A palletizing cell stands unbolted on the floor. Its front beam takes a removable outrigger rail in each end, and the rails' feet keep the cell from tipping.

- Datum: the cell's middle plane and the floor.
- Rails: 80 wide, 120 tall, inner ends 595 from the middle. Each is drawn up by M10 screws at 620 and 786.
- Each rail's foot stands 1,490 out and pushes up with 1.5 kN at worst.
- Two side beams, 100 wide, meet the rear face at 355 either side.
- The deck's underside is 234 above the floor and reaches 405 either side.
- An M12 x 1 indicator lamp faces forward at 580 either side, 104 up. Both lamps' leads leave together at the rear, in the middle.
- Rails must slide in after coating.
- 200 a year.

The beam has to be a socket and a girder at once, so I saw it from 100 x 150 x 5 box section in S235. Inside it measures 90 x 140. The coated rail has 5 mm each side and 20 mm below, and the screws pull it up against the top wall.

At 1,780 mm long, the beam overlaps each rail by 295 mm. The foot's 1.5 kN acts 1,085 mm beyond the side beam's outer face: 1.63 kNm, or about 17 MPa in this section. If the inner screw alone resists the prying, it carries 1.5 x 600 / 270 = 3.3 kN, which is little for an M10.

Four 11 mm holes in the top wall pass the screws. The lamps' M12 x 1 threads lie at 580, so the lamp's barrel stays clear of the rail's end at 595. One 20 mm hole in the rear wall lets the leads out. All are drilled in a jig, and the lamps' holes are tapped.

CAD program (OpenSCAD, mm):

```openscad
// Socket beam. The base's front beam, along y; the pallet rails slide into its ends. z = 0 is the beam's middle, 159 above the floor; the front faces -x.

$fn = 96;
eps = 0.01;

CLEAR_10 = 11;
DECK_TOP = 240;
DECK_T = 6;
BEAM_W = 100;
BEAM_H = 150;
BEAM_WALL = 5;
BEAM_R = 8;
BEAM_Z = DECK_TOP - DECK_T - BEAM_H / 2;
SOCKET_END = 890;
RAIL_SCREWS = [620, 786];
LAMP_Y = 580;
LAMP_Z = 104;
LAMP_D = 12;

// A hole that goes down from the origin.
module drilled(diameter, depth) {
    translate([0, 0, -depth - eps])
        cylinder(d = diameter, h = depth + 2 * eps);
}

module rounded_rectangle(width, height, radius) {
    offset(r = radius)
        square([width - 2 * radius, height - 2 * radius], center = true);
}

module box_section(width, height, wall, radius) {
    difference() {
        rounded_rectangle(width, height, radius);
        rounded_rectangle(width - 2 * wall, height - 2 * wall, radius - wall);
    }
}

difference() {
    rotate([90, 0, 0])
        linear_extrude(height = 2 * SOCKET_END, center = true)
            box_section(BEAM_W, BEAM_H, BEAM_WALL, BEAM_R);

    for (y = RAIL_SCREWS, j = [-1, 1])
        translate([0, j * y, BEAM_H / 2])
            drilled(CLEAR_10, BEAM_WALL);

    for (j = [-1, 1])
        translate([-BEAM_W / 2, j * LAMP_Y, LAMP_Z - BEAM_Z])
            rotate([0, -90, 0])
                drilled(LAMP_D, BEAM_WALL);

    // for the lamps' leads
    translate([BEAM_W / 2, 0, 0])
        rotate([0, 90, 0])
            drilled(20, BEAM_WALL);
}
```
